The middle link of a demolition robot's arm is open underneath. Please close it.

Take y along the link from its elbow pin, z up from the line between its end pins, which are 826 mm apart. The side plates are 7.94 mm thick, 70 mm high at y = 650 and higher toward the elbow, with inner faces 100.1 mm apart. A top plate joins them, its underside at z = 36.2 from y = 48 to 786. Neighbouring links turn about both end pins and need the first 50 mm and the last 120 mm free. Below, a cylinder's valve and two hoses reach up to z = -16 from y = 300 onward.

When the turret swings with the link steep, up to 1.4 kN m twists it along its length. Rubble falls on it and should find no pocket to lie in. 300 a year.

Torsion is the reason for this part. Left as an open channel, the link would see about 1,400,000 x 7.94 / 27,000 = 410 MPa of shear in its side plates where they are lowest, which is past yield. Closed, the box encloses some 108 x 50 mm, and the shear in a 4.76 mm belly is 1,400,000 / (2 x 5,400 x 4.76) = 27 MPa.

So it is a strip of S355 plate, laser-cut, 100.1 mm wide to fit between the sides and be welded along both. Its lower face lies at z = -14, as deep as the hoses below allow, because depth adds to the enclosed area.

At y = 100 and 650 it bends up by 47 degrees and runs to the top plate, ending at y = 56 and 694. The inner edges of the ends just touch the top plate for the weld. That shuts the box at both ends, keeps rubble out and leaves the neighbouring links their room.

The part in CadQuery (millimetres):

```python
"""Arm 2 belly."""

import math
import cadquery as cq

T5 = 4.76
T8 = 7.94
BEND_RADIUS = 9
WIDE = 116
ARM2_TOP, ARM2_UNDER = 47, -14

ARM2_INNER = WIDE / 2 - T8


def make_arm2_belly():
    top = ARM2_TOP - 6 - T5 - 3.3
    line = [(56, top), (100, ARM2_UNDER), (650, ARM2_UNDER), (694, top)]
    angle = math.atan2(top - ARM2_UNDER, 100 - 56)
    across, up = T5 * math.sin(angle), T5 * math.cos(angle)
    corner = T5 * math.tan(angle / 2)
    upper = [
        (694 - across, top + up),
        (650 - corner, ARM2_UNDER + T5),
        (100 + corner, ARM2_UNDER + T5),
        (56 + across, top + up),
    ]
    return (
        cq.Workplane("YZ")
        .polyline(line + upper)
        .close()
        .extrude(ARM2_INNER, both=True)
        .faces("+Z")
        .edges("|X")
        .fillet(BEND_RADIUS)
        .faces("-Z")
        .edges("|X")
        .fillet(BEND_RADIUS + T5)
    )


result = make_arm2_belly()
```
